This part closes the body of a small indoor car and is the deck that everything else stands on. Yearly need: 1,000.

Datum: the body's underside, on the centre line below the front axle. The body's side walls have outer faces at ±12 mm and end 9.45 mm up. From there 1 mm tongues rise to 13 mm, outer faces at ±10.4 mm, with beads out to ±10.85 mm whose undersides start 10.9 mm up. The deck's top belongs at 14 mm. Two dabs of hot-melt inside the open rear end keep the deck from sliding along the body.

The front wheel, 12.5 mm in radius and 3.4 mm wide, turns about a point 4 mm up and pokes through, with 0.4 mm of side play. The deck should touch a wall before that tyre does. A motor stand has M2 screws at 47 and 54 mm aft, put in from below. The battery holder's M2 screw ends in the deck at 27.5 mm and places the holder. A propeller's blades sweep from 64.6 mm aft.

Those tongues and beads belong to 24 × 14 mm PVC trunking, and its own lid profile snaps over them. The skirts' barbs catch under the beads, and an inner rib 0.55 mm behind each tongue leaves it room to spring. So the part is sawn from stock, then milled and drilled lying on its top face.

It runs from 13.5 mm ahead of the datum to 60.5 mm aft. The tyre reaches 12.5 mm forward, so the nose meets a wall first. The nose is sawn with a 30 degree undercut.

At the deck's underside the tyre extends 8.7 mm aft of its axle. The slot ends at 10.5 mm, 1.8 mm clear, and its 8 mm width leaves 1.9 mm on each side after the play.

Three 2.2 mm holes, at 27.5, 47 and 54 mm, pass the M2 screws freely.

The model, in build123d:

```python
"""Lid."""

from math import radians, tan
from build123d import *

TYRE_D = 24.4
TRUNK_W = 24
TRUNK_H = 14
WALL = 1
TRUNK_CORNER = 1
SEAM = 9.6  # the lid's skirt begins here
SKIRT = 1
TONGUE = 1
BARB = 0.45  # catch of lid and tongue; a squeeze on the trunking's walls lets it go
BARB_FLANK = 15  # its slope takes up the profiles' scatter and draws the lid down
BARB_H = 1.3
BARB_LAND = 0.5
SNAP_PLAY = 0.15  # the seam's width; the bead has the same play
SNAP_GRIP = 0.04  # the barbs spring against the tongues
RIB = 1  # the lid's inner rib, behind the tongue
RIB_GAP = 0.55  # room for the tongue to spring back
RIB_H = 3.8
BODY_REAR = 60.5
LID_NOSE = -13.5
NOSE_ANGLE = 30
LID_SLOT_W = 8
LID_SLOT_END = 10.5
SLOT_R = 2.5  # rear corners of the wheel slot
NECK_X = TRUNK_W / 2 - SKIRT - SNAP_PLAY - BARB  # the tongue's outer face under its bead
SCREW_HOLE = 2.2
PYLON_Y = 43  # front edge
PYLON_DEPTH = 15
FOOT_PITCH = 7  # between the two screws in the feet
FOOT_SCREWS_Y = [PYLON_Y + (PYLON_DEPTH + way * FOOT_PITCH) / 2 for way in (-1, 1)]
HOLDER_L = 51
HOLDER_FRONT = -10
HOLDER_PITCH = 24  # between the two screw holes moulded in its floor
HOLDER_Y = HOLDER_FRONT + HOLDER_L / 2
HOLDER_SCREW_Y = HOLDER_Y + HOLDER_PITCH / 2  # the rear hole; the front one lies over the wheel and stays empty


def across(y):
    """The plane square to the car's length at y: x to the left, its second axis up, its normal forward."""
    return Plane.XZ.offset(-y)


def mirrored(half):
    """A closed outline from its +x half."""
    return [*half, *[(-x, z) for x, z in reversed(half)]]


def lid_section():
    """The lid: a barbed skirt and an inner rib on each side take the trunking's tongue between them."""
    side = TRUNK_W / 2
    inner = side - SKIRT
    barb = NECK_X - SNAP_GRIP
    rib = NECK_X - TONGUE - RIB_GAP
    catch, under = SEAM + BARB_H, TRUNK_H - WALL
    root = catch + (inner - barb) * tan(radians(BARB_FLANK))
    with BuildSketch() as section:
        Polygon(*mirrored([(rib - RIB, under), (rib - RIB, under - RIB_H), (rib, under - RIB_H), (rib, under), (inner, under), (inner, root), (barb, catch),
                           (barb, catch - BARB_LAND), (inner, SEAM), (side, SEAM), (side, TRUNK_H)]), align=None)
        fillet(section.vertices().group_by(Axis.Y)[-1], TRUNK_CORNER)
    return section.sketch


def wheel_slot(width, end):
    with BuildSketch() as slot:
        with Locations((0, end)):
            RectangleRounded(width, TYRE_D + end, SLOT_R, align=(Align.CENTER, Align.MAX))
    return slot.sketch


section, slot = lid_section(), wheel_slot(LID_SLOT_W, LID_SLOT_END)
with BuildPart() as lid:
    extrude(across(BODY_REAR) * section, BODY_REAR - LID_NOSE, dir=(0, -1, 0))
    with BuildSketch(Plane.YZ):  # undercut nose
        Polygon((LID_NOSE, TRUNK_H), (LID_NOSE, 0), (LID_NOSE + TRUNK_H * tan(radians(NOSE_ANGLE)), 0), align=None)
    extrude(amount=TRUNK_W, both=True, mode=Mode.SUBTRACT)
    extrude(slot, TRUNK_H, mode=Mode.SUBTRACT)
    with Locations(*[(0, y, TRUNK_H) for y in (HOLDER_SCREW_Y, *FOOT_SCREWS_Y)]):
        Hole(SCREW_HOLE / 2)

result = lid.part
```
